- Job: backs a flat wafer heater in ultra-high vacuum, throws its heat downward and holds it in place.
- Datum: heater axis, with z = 0 on the upper face of a ceramic disc, 128 mm across and 1 mm thick, that lies under the heater.
- Three M3 screws come up through the disc on a 120 mm circle, at 60°, 180° and 300°.
- The heater is 0.3 mm foil, 108 mm across, lying on the disc. Its two live tabs run out at 0° to a radius of 80 mm, within 4.5 mm either side of that line.
- The only support is a vertical 12 mm rod, 78 mm from the axis at 0°, whose lower end is at z = 8.
- A 12 mm lift rod moves up and down on the axis.
- The foil reaches 1,100 °C. Nothing may evaporate onto wafers.
- Yearly need: four.

At 1,100 °C in a wafer chamber the choice is a refractory metal, so this is molybdenum. The support rod stands outside the heater, which makes the part a round can with an ear. The ear rules out plain turning, so I mill it from plate.

The can is 128 mm outside and 112 mm inside, leaving about 2 mm round the foil. Its 8 mm wall has room for the three M3 threads. A 3 mm roof closes it 13 mm above the disc.

The ear is 24 mm wide and 8 mm thick, from z = 8 to 16, and blends into the can with 8 mm fillets. A 12.03 mm hole fits the rod, and an M4 set screw from the ear's end clamps it.

A notch 16 mm wide and 3 mm high lets the live tabs out with 3.5 mm to spare on each side. The 26 mm centre hole clears the lift rod by 7 mm all round.

The part in CadQuery (millimetres):

```python
"""Degas reflector."""

import cadquery as cq

DEGAS_R = 78

REFLECTOR_D = 128
REFLECTOR_BORE = 112
REFLECTOR_H = 20
REFLECTOR_ROOF = 3
HEATER_EYE = 26
FOIL_Z = 4
DEGAS_STEM, DEGAS_EAR_Z = 12, 12


def reflector_can(ear):
    return (
        cq.Workplane("XY", origin=(0, 0, FOIL_Z))
        .circle(REFLECTOR_D / 2)
        .extrude(REFLECTOR_H - FOIL_Z)
        .union(ear)
        .cut(
            cq.Workplane("XY", origin=(0, 0, FOIL_Z))
            .circle(REFLECTOR_BORE / 2)
            .extrude(REFLECTOR_H - REFLECTOR_ROOF - FOIL_Z)
        )
        .cut(
            cq.Workplane("XY", origin=(0, 0, FOIL_Z))
            .polarArray(120 / 2, 60, 360, 3)
            .circle(3 / 2)
            .extrude(REFLECTOR_H - FOIL_Z)
        )
    )


def make_degas_reflector():
    """The lift rod passes through it, and it hangs by an ear on the 12 mm support rod.

    The ceramic disc's upper face, the brief's z = 0, is at z = 4 here.
    """
    ear_h = REFLECTOR_H - DEGAS_EAR_Z
    ear = (
        cq.Workplane("XY", origin=(0, 0, DEGAS_EAR_Z))
        .circle(REFLECTOR_D / 2)
        .extrude(ear_h)
        .union(
            cq.Workplane("XY", origin=(DEGAS_R / 2, 0, DEGAS_EAR_Z))
            .slot2D(DEGAS_R + 24, 24)
            .extrude(ear_h)
        )
        .edges("|Z")
        .edges("<X")
        .fillet(8)
    )
    eye = cq.Workplane("XY").circle(HEATER_EYE / 2).extrude(REFLECTOR_H)
    stem = (
        cq.Workplane("XY", origin=(DEGAS_R, 0, 0))
        .circle((DEGAS_STEM + 0.03) / 2)
        .extrude(REFLECTOR_H)
    )
    set_screw = (
        cq.Workplane("YZ", origin=(DEGAS_R, 0, (DEGAS_EAR_Z + REFLECTOR_H) / 2))
        .circle(4 / 2)
        .extrude(12)
    )
    pocket = cq.Workplane("XY").box(DEGAS_R, 2 * 8, FOIL_Z + 3, centered=(False, True, False))
    return reflector_can(ear).cut(eye).cut(stem).cut(set_screw).cut(pocket)


result = make_degas_reflector()
```
